Two casters of a driverless truck hang on one rocker. Design the arm that joins a caster to the rocker's bar. One part must serve both sides, turned over. Datum: the caster's swivel axis; x towards the bar, y outwards, in mm.

- The bar is 40 square; its near face is at x 132, and its end at y -95.
- Caster plate: 110 x 135, four M10 screws from below at (±40, ±52.5).
- Above: a spring of 48 diameter on the swivel axis, and a stop post, 60 square, round it.
- An M12 stop screw passes at (-68, 0) with room to tilt; its 18 mm head catches the arm from below.
- Keep clear of: the drive, radius 150 about (-108, -300); a scanner, radius 72 about (153, 31); a bearing lug, x 122 to 182, y -93 to -73.
- Worst load: 3,480 N up at the wheel, 32 mm beyond the swivel from the bar, against 1,740 N of spring.
- 300 a year.

The arm has to reach the bar between the drive and the scanner, so its neck runs at 45° and is about 117 mm wide. It clears the scanner's circle by 15 mm and the drive's by more than 60.

It is one flat plate of S355, 20 thick, laser-cut. Every hole goes right through, so the same part turned over fits the other side. The pad is 144 x 144 and covers the caster's plate, the spring and the post. Four M10 threads take the caster, and a 14.5 hole lets the stop screw tilt.

At the bar the plate narrows to 70 mm and ends flush with the bar's end. Beyond that it steps back 20 mm, which leaves 10 to the lug in x. The flush end itself passes the lug's face with only 2 mm, so the root is welded above and below, but not round that end. This root is the weakest section: 3,480 x 164 - 1,740 x 132 = 341 N m, over 70 x 20² / 6 = 4,667 mm³, gives 73 MPa in bending, and about 90 with the twist from the sideways offset. It is welded to the bar and powder-coated with it.

CAD program (CadQuery, mm):

```python
"""Caster seat. An arm of the rocker, with its origin on the swivel; the near one lies turned over. Its neck runs at 45 degrees, between the drive and the scanner."""

import cadquery as cq

CASTER_X = 713
CASTER_Y = 300
CASTER_BOLTS = (80, 105)
SEAT_X = (-84, 60)
SEAT_W = 144
SEAT_T = 20
CASTER_STOP_X = -68
CASTER_STOP_HOLE = 14.5
ROCKER_X = 865
ROCKER_BAR = 40
ROCKER_HALF = 205
ROCKER_ROOT = 70


def outline(*corners):
    """A plate with a polygon for its outline; a third number rounds that corner."""
    plate = cq.Workplane("XY").polyline([c[:2] for c in corners]).close().extrude(SEAT_T)
    for x, y, *radius in corners:
        if radius:
            corner = cq.selectors.NearestToPointSelector((x, y, SEAT_T / 2))
            plate = plate.edges("|Z").edges(corner).fillet(radius[0])
    return plate


(front, back), half = SEAT_X, SEAT_W / 2
root, outer = ROCKER_X - ROCKER_BAR / 2 - CASTER_X, ROCKER_HALF - CASTER_Y
inner, flank = outer - ROCKER_ROOT, root - ROCKER_BAR / 2
seat = outline((root, inner), (root, outer), (flank, outer, 8), (flank, back - flank, 20), (back, 0, 20), (back, half, 8), (front, half, 8), (front, -half, 8),
               (back + inner + half, -half, 20), (back, inner, 20))
seat = (
    seat.faces(">Z").workplane(origin=(0, 0, 0))
    .rarray(*CASTER_BOLTS, 2, 2).hole(10)
    .faces(">Z").workplane(origin=(CASTER_STOP_X, 0, 0))
    .hole(CASTER_STOP_HOLE)
)

result = seat
```
